The last stage of a turbomolecular pump is a grooved aluminium drum at 36,000 rpm, and it needs a fixed wall to drag the gas along. From its lower edge, the datum, the drum widens from 158 mm to 166 mm at 68 mm height; it is lowered in from above and grows by about 0.3 mm in radius with speed and heat. The pump's aluminium body has a 170 mm bore up to a step at 8 mm and a 190 mm bore above, and the lowest turbine stator, 186.6 mm across, has to lie at 74 mm, pressed down by the stack above it and centred by a ring whose 187 mm recess reaches down to 73 mm. Venting air arrives through the body's wall at 59 mm and must enter above the drum; we build 400 pumps a year.

A narrow, even gap does the sealing here, so the bore is a smooth cone that follows the drum at 0.7 mm: 159.4 mm at the foot and 168.1 mm at the top. Speed and heat take 0.3 mm of that, and 0.4 mm remains. The cone opens upward, the way the drum comes in.

I turn the sleeve from 6061 tube, so that it expands with the body. A shoulder at 8 mm rests on the body's step and takes the push of the stack. Above it the outside is 189.9 mm, which centres the sleeve with 0.05 mm of play a side.

From 56 mm up the outside shrinks to 189.4 mm. The venting air spreads in that 0.3 mm space, and a 3 mm cross hole at 69.5 mm lets it in just above the drum.

The top is a flat seat for the stator at 74 mm, on a spigot of 186.9 mm and 1.2 mm height that centres the next ring.

CAD program (CadQuery, mm):

```python
"""Drag stator. Its cross hole joins the drag stage's inlet to the gap behind the spacers, and so to the vent port."""

import cadquery as cq

FIT = 0.05
BODY_BORE = 170
STACK_BORE = 190
STEP_Z = 77
VENT_Z = 128
VENT_HOLE = 3
SPACER_D = 189.4
NEST_D = 187
NEST_H = 1.2
DRUM_AT = 69
DRUM_ROOT = 154
DRUM_H = 68
DRUM_GAP = 0.7
DRAG_H = 74
DRAG_IN = 6
DRAG_OUT = 2

STACK_VENT = (0, SPACER_D / 2, DRUM_H + VENT_HOLE / 2)


def drum_d(z):
    """The drum tapers, so that its grooves grow shallower toward the outlet."""
    return DRUM_ROOT + 2 * (DRAG_OUT + (DRAG_IN - DRAG_OUT) * z / DRUM_H)


step, outside, spigot = DRAG_H - NEST_H, STACK_BORE - 2 * FIT, NEST_D - 2 * FIT
skirt, seat, relief = BODY_BORE - 0.5, STEP_Z - DRUM_AT, VENT_Z - DRUM_AT - 4

sleeve = (
    cq.Workplane("XZ")
    .polyline([
        (skirt / 2 - 1, 0),
        (skirt / 2, 1),
        (skirt / 2, seat),
        (outside / 2 - 1, seat),
        (outside / 2, seat + 1),
        (outside / 2, relief),
        (SPACER_D / 2, relief + 1),
        (SPACER_D / 2, step - 0.3),
        (SPACER_D / 2 - 0.3, step),
        (spigot / 2, step),
        (spigot / 2, DRAG_H),
        (drum_d(DRAG_H) / 2 + DRUM_GAP, DRAG_H),
        (drum_d(0) / 2 + DRUM_GAP, 0),
    ])
    .close()
    .revolve(360, (0, 0), (0, 1))
)
vent = cq.Workplane("XZ", origin=STACK_VENT).circle(VENT_HOLE / 2).extrude(SPACER_D / 4)

result = sleeve.cut(vent)
```
